- What it does: forms the twelve keys of a patient's hand control and passes each press to a switch.
- Datum: the middle of the case, y along it; z = 0 on the inner face of the case's 2 mm top wall.
- Openings in the wall: 17.6 x 9.6 mm with round ends, at x = ±16 and y = -20 to 57.5 in steps of 15.5 mm.
- Switches: one under the middle of each opening, tops at z = -2.2. They must not be pressed at rest.
- Free flat area under the wall: 60 mm wide. A display window ends at y = -35.
- Fixing: glued to the inner face of the wall.
- Keys must be felt without looking.
- Wiped daily with disinfectant; no liquid may run straight through an opening.
- 500 a year.

Twelve loose keys would each leave a gap for liquid. One silicone sheet with the keys moulded on closes every opening, resists disinfectant and springs back by itself. A two-part press mould makes it, since every feature rises straight from the sheet.

The sheet is 1 mm thick, 58 x 93 mm. It fits the 60 mm flat area and ends 7 mm short of the window. Silicone adhesive holds it up against the wall, and is kept back from the edges of the openings so that the keys can move.

Each key is 17 x 9 mm with round ends, which leaves 0.3 mm all round so that it does not drag on the wall. It is 3 mm high: 2 mm pass the wall, and 1 mm stands proud for the finger.

Under each key is a 4 mm round plunger, 0.87 mm long. Of the 2.2 mm down to the switch, sheet and plunger fill 1.87. The remaining 0.33 mm takes the film of adhesive, which is pressed out to 0.1 mm, and leaves 0.23 mm to keep the switch free at rest.

CAD program (CadQuery, mm):

```python
"""Keymat. z = 0 is the underside of the sheet, 1 mm below the brief's datum."""

import cadquery as cq

PCB = 1.6
CASE_H = 28
CASE_WALL = 2
HAND_BOARD_Z = 3.2
KEY = (17, 9)
KEY_X = 16
KEY_FIRST = -20
KEY_PITCH = 15.5
KEY_ROWS = 6
KEYS = [(x, KEY_FIRST + row * KEY_PITCH) for x in (-KEY_X, KEY_X) for row in range(KEY_ROWS)]
SWITCH_H, SWITCH_GAP, MAT_T, MAT_W = 5, 0.33, 1, 58
KEY_PLUNGER = CASE_H / 2 - CASE_WALL - MAT_T - HAND_BOARD_Z - PCB - SWITCH_H - SWITCH_GAP

mat = (
    cq.Workplane("XY")
    .center(0, KEY_FIRST + (KEY_ROWS - 1) * KEY_PITCH / 2)
    .rect(MAT_W, KEY_ROWS * KEY_PITCH)
    .extrude(MAT_T)
    .edges("|Z")
    .fillet(3)
)
keys = (
    cq.Workplane("XY")
    .workplane(offset=MAT_T)
    .pushPoints(KEYS)
    .slot2D(*KEY)
    .extrude(CASE_WALL + 1)
)
plungers = cq.Workplane("XY").pushPoints(KEYS).circle(2).extrude(-KEY_PLUNGER)

result = mat.union(keys).union(plungers)
```
